Design the last intermediate shaft in a turret's index gearing. It takes torque from a wheel and passes it to the turret's main gear.

Measure rearward from the back face of its front bearing.
- Front bearing: roller type, inner ring 20 × 14, from −14 to 0. Its ring is fitted at the bench and slides into the rollers with the shaft.
- Main gear: 72 teeth, module 2, face from 4 to 32, centre distance 90 mm.
- Driving wheel: bore 25 mm, from 34 to 75, with an 8 mm key; it is also shrunk on.
- A loose spacer sleeve, from 75 to 94.
- Rear ball bearing: 20 × 47 × 14, from 94 to 108. It can only be fitted once the shaft is in the housing, with no access from the front to push against.

Torque peaks at 120 N·m both ways. Oil mist. 200 a year.

At 90 between centres and module 2 the pair has 90 teeth, which leaves 18 here. The pinion is cut into the shaft, because its root is only 31 across and a bore for a 25 seat would leave too little. The shaft is turned from 16MnCr5, hobbed and carburised, and its seats are ground.

The teeth are 32 long, 2 beyond the main gear at each end, so small axial errors cost no contact. A 27 collar stops the front bearing's ring.

The wheel's seat is 25.02, for the shrink fit. The weakest section between wheel and pinion is the 23.8 relief: 16 × 120,000/(π × 23.8³) = 45 N/mm² in torsion. The tooth forces bend it too: the pinion's 7,100 N with 110 N·m and the wheel's 2,700 N with at most 38, so up to 32 × 148,000/(π × 23.8³) = 112 N/mm². Together that is √(112² + 3 × 45²) = 136 N/mm², and the core yields near 590. The key bears 9,600/(32 × 3) = 100 N/mm² if the shrink fit slips.

The rear end has an M6 thread in an 8 centre. A screw there draws the last bearing on by its inner ring. This end stays soft, so that the thread is not brittle.

The part in build123d (millimetres):

```python
"""Second pinion shaft.
Origin: its front end, 14 ahead of the front bearing's back face; z runs rearward. The y sizes are places in the turret, where that back face lies at 356."""

import math
from build123d import *

TIGHT = 0.01  # on the shaft: bearing seats
PRESS = 0.02
RELIEF = (0.6, 2.5)  # grinding reliefs: depth, width
ROOT_R, TOOL_R = 0.6, 0.5  # inside corners that are quenched or carry load: shoulders; keyways and reliefs
PITCH = {3: 0.5, 4: 0.7, 5: 0.8, 6: 1, 8: 1.25, 10: 1.5, 12: 1.75}
GROOVE_DEEP = 3
GROOVE_WIDE = 4.8
RIGHT = (1, 0, 0)
UP = (0, 0, 1)
B6204 = (20, 47, 14)
CHAMBER_Y = 356
STAGE_1, STAGE_2, STAGE_3 = (1.25, 28, 72, 432, 16), (1.5, 18, 63, 409, 22), (2, 18, 72, 360, 28)
BACKLASH = 0.08
SECOND_SEAT = 25
SECOND_HUB_Y = 390
GEAR_BEARING_Y = 450
SECOND_COLLAR = 27
DRAW_TAP, DRAW_CENTRE = (6, 12), 8  # a tapped centre hole in the second shaft's end, by which its rear bearing is drawn on
MOTOR_TEETH, FIRST_TEETH, SECOND_TEETH = [(stage[3] - lap, stage[4] + 2 * lap) for stage, lap in ((STAGE_1, 1), (STAGE_2, 1), (STAGE_3, 2))]  # the pinions' front y and width
KEYS = {6: (6, 3.5, 2.8), 8: (7, 4, 3.3), 14: (9, 5.5, 3.8)}  # DIN 6885 by width: height, depth in shaft and in hub
SECOND_KEY = (8, 32, 411.5)
KEY_CORNER = {6: 1.5, 8: 2, 14: 3}  # the keys are square-ended, and their keyways longer by this corner radius at each end
FLIP = Rot(180, 0, 0)


def turned(*rows, mode=Mode.ADD):
    """Revolves a closed half section of (diameter, z) about z; a third number chamfers that corner, or rounds it if negative."""
    at, edges, points = [Vector(row[0] / 2, row[1]) for row in rows], [sum(row[2:]) for row in rows], []
    for k, edge in enumerate(edges):
        points += [at[k] + (at[n % len(at)] - at[k]).normalized() * edge for n in (k - 1, k + 1)] if edge > 0 else [at[k]]
    with BuildSketch(Plane.XZ) as half:
        Polygon(*points, align=None)
        for corner, edge in zip(at, edges):
            if edge < 0:
                fillet(half.vertices().sort_by_distance(corner)[0], -edge)
    return revolve(half.sketch, Axis.Z, mode=mode)


def seal_groove(d, z, way, deep=GROOVE_DEEP, wide=GROOVE_WIDE, radius=0):
    """A groove in a bore (way 1) or on a shaft (-1); here it cuts the grinding reliefs."""
    floor, mouth = d + 2 * way * deep, d - way
    turned((mouth, z - wide / 2), (floor, z - wide / 2, -radius), (floor, z + wide / 2, -radius), (mouth, z + wide / 2), mode=Mode.SUBTRACT)


def relief(d, shoulder, side, way=-1):
    """Lets the grinding wheel run out on one side of a shoulder, in a bore (way 1) or, with round corners, on a shaft (-1)."""
    seal_groove(d, shoulder + side * RELIEF[1] / 2, way, *RELIEF, TOOL_R * (way < 0))


def drill(places, *steps, point=True):
    """Stepped holes of (diameter, depth); the last step ends in the drill's point."""
    rows, top = [(0, 0)], 0
    for d, depth in steps:
        rows, top = rows + [(d, -top), (d, -depth)], depth
    tool = turned(*rows, (0, -top - 0.3 * steps[-1][0] * point), mode=Mode.PRIVATE)
    add([place * tool for place in places], mode=Mode.SUBTRACT)


def tap(places, d, depth):
    drill(places, (d, depth), (round(d - PITCH[d] + 0.01, 1), depth + 3 * PITCH[d]))


def centre_holes(*places, d=4):
    add([place * turned((0, 0), (d, 0), (0, -d / 2 / math.tan(math.radians(30))), mode=Mode.PRIVATE) for place in places], mode=Mode.SUBTRACT)


def key_seat(d, key, y0=0, turn=0):
    """Where a key lies on a shaft that begins at y0."""
    return Rot(0, 0, turn) * Plane((d / 2 - KEYS[key[0]][1], 0, key[2] - y0), x_dir=UP, z_dir=RIGHT).location


def shaft_keyway(d, key, y0, turn=0, square=True):
    with BuildPart(mode=Mode.PRIVATE) as slot:
        with BuildSketch():
            if square:
                RectangleRounded(key[1] + 2 * KEY_CORNER[key[0]], key[0], KEY_CORNER[key[0]])
            else:
                SlotOverall(key[1], key[0])
        extrude(amount=key[0])
        fillet(slot.edges().group_by(Axis.Z)[0], TOOL_R)
    add(key_seat(d, key, y0, turn) * slot.part, mode=Mode.SUBTRACT)


def half_tooth(module, teeth, r):
    """Half the angle that a 20 degree involute tooth fills at radius r, in radians."""
    pressure = math.radians(20)
    roll = math.acos(min(1, module * teeth / 2 * math.cos(pressure) / r))
    return (math.pi / 2 - BACKLASH / module) / teeth + math.tan(pressure) - pressure - math.tan(roll) + roll


def spur_teeth(module, teeth, z, width):
    """A toothed wheel with one tooth on +x."""
    pitch = module * teeth / 2
    tip, root, form = pitch + module, pitch - 1.25 * module, max(pitch * math.cos(math.radians(20)), pitch - 0.85 * module)
    radii, step = [form + (tip - form) * f for f in (0, 0.25, 0.6, 1)], 2 * math.pi / teeth
    at = lambda r, angle: (r * math.cos(angle), r * math.sin(angle))
    with BuildSketch(Plane.XY.offset(z)) as wheel:
        with BuildLine():
            rising, falling = [[at(r, side * half_tooth(module, teeth, r)) for r in radii] for side in (-1, 1)]
            tooth = [
                Spline(*rising, mode=Mode.PRIVATE),
                ThreePointArc(rising[-1], (tip, 0), falling[-1], mode=Mode.PRIVATE),
                Spline(*falling, mode=Mode.PRIVATE),
                ThreePointArc(falling[0], at(root, step / 2), at(form, step - half_tooth(module, teeth, form)), mode=Mode.PRIVATE),
            ]
            add([curve.edge().rotate(Axis.Z, 360 * k / teeth) for k in range(teeth) for curve in tooth])
        make_face()
    extrude(wheel.sketch, width, dir=UP)


d, width = B6204[0] + TIGHT, B6204[2]
y0, seat, seat_y, end = CHAMBER_Y - width, SECOND_SEAT + PRESS, STAGE_2[3] + STAGE_2[4] - 0.5, GEAR_BEARING_Y + width
front, root = SECOND_TEETH[0], STAGE_3[0] * (STAGE_3[1] - 2.55)
rows = [(0, y0), (d, y0, 1), (d, CHAMBER_Y), (SECOND_COLLAR, CHAMBER_Y), (SECOND_COLLAR, front, -ROOT_R), (root, front), (root, SECOND_HUB_Y),
        (seat, SECOND_HUB_Y), (seat, seat_y, 0.5), (d, seat_y), (d, end, 1), (0, end)]
with BuildPart() as shaft:
    turned(*[(size, y - y0, *edge) for size, y, *edge in rows])
    spur_teeth(*STAGE_3[:2], front - y0, SECOND_TEETH[1])
    relief(B6204[0], width, -1)
    relief(SECOND_SEAT, SECOND_HUB_Y - y0, 1)
    relief(B6204[0], seat_y - y0, 1)
    shaft_keyway(SECOND_SEAT, SECOND_KEY, y0)
    centre_holes(FLIP)
    centre_holes(Pos(0, 0, end - y0), d=DRAW_CENTRE)
    tap([Pos(0, 0, end - y0)], *DRAW_TAP)

result = shaft.part
```
